A reducer turns a robot's driven wheel through this shaft, with 35 N m steadily and 88 N m at peak. Positions are from the tyre's middle plane, negative toward the body. The reducer's hollow output, 18 mm with a 6 mm keyway, runs from -124 to -84 mm. Two 6205 bearings, 25 mm bore and 15 mm wide, sit at -73.5 to -58.5 and -48.5 to -33.5 mm; their outer rings slide in the housing. The wheel hub, 22 mm bore with a 6 mm keyway, fills -33.5 to -3 mm and is pulled on by an M8 end screw and washer. The wheel carries 564 N, and in a skid 451 N sideways at the ground, 150 mm below. Seals keep the bearings dry. 400 a year.

Torque enters at one end and leaves at the other, with the bearings between, so the shaft steps down both ways from a collar. It is turned from quenched and tempered 42CrMo4, milled for two keys, and ground at the bearing seats.

The collar, 31 mm across and 10 mm wide, keeps the bearings apart. Their seats are 25.01 mm, a light press fit, since the outer rings slide.

The 18 mm end is weakest in torsion. Inside its 3.5 mm keyway a 14.5 mm circle remains, and 88 N m gives 147 MPa there. At the hub's keyway a skid bends the shaft with 17 + 68 N m, about 137 MPa on an 18.5 mm circle. Both are far below the steel's yield.

The outer end stops 0.5 mm short of the hub, so the M8 washer presses on the hub and clamps it, with the outer bearing's inner ring, against the collar. The thread is 17 mm deep.

The part in CadQuery (millimetres):

```python
"""Rear shaft."""

import cadquery as cq

LEAD_IN = 0.5
SHAFT_END = -3
REAR_BEARINGS = (-73.5, -48.5)
REAR_CIRCLIP = -33.5
REAR_SHAFT = [(17.98, -122, -84), (25.01, -84, -58.5), (31, -58.5, REAR_BEARINGS[1]), (25.01, REAR_BEARINGS[1], REAR_CIRCLIP - 0.5),
              (21.98, REAR_CIRCLIP - 0.5, SHAFT_END - 0.5)]  # k6 seats for 6205 bearings
GEAR_KEY = (6, 6, 25, -104, 5.5)
HUB_KEY = (6, 6, 25, -18.5, 7.5)
END_TAP = 17
END_DRILL = 23


def stepped(steps):
    """Radius and height along a stepped shaft, with a lead-in on each sharp corner."""
    points = []
    for k, (d, z0, z1) in enumerate(steps):
        rises = [(d - steps[j][0]) / 2 if 0 <= j < len(steps) else 9 for j in (k - 1, k + 1)]
        r = d / 2
        points += [(r - LEAD_IN, z0), (r, z0 + LEAD_IN)] if rises[0] > LEAD_IN else [(r, z0)]
        points += [(r, z1 - LEAD_IN), (r - LEAD_IN, z1)] if rises[1] > LEAD_IN else [(r, z1)]
    return points


def keyway(key):
    w, _, length, middle, floor = key
    return cq.Workplane("YZ", origin=(floor, 0, middle)).slot2D(length, w, 90).extrude(10)


shaft_end = REAR_SHAFT[-1][2]
profile = [(0, REAR_SHAFT[0][1]), *stepped(REAR_SHAFT), (0, shaft_end)]

p = cq.Workplane("XZ").polyline(profile).close().revolve(360, (0, 0), (0, 1))
for key in (GEAR_KEY, HUB_KEY):
    p = p.cut(keyway(key))

result = (
    p.copyWorkplane(cq.Workplane("XY", origin=(0, 0, shaft_end)))
    .pushPoints([(0, 0)])
    .hole(8, END_TAP)
    .copyWorkplane(cq.Workplane("XY", origin=(0, 0, shaft_end)))
    .pushPoints([(0, 0)])
    .hole(6.8, END_DRILL)
)
```
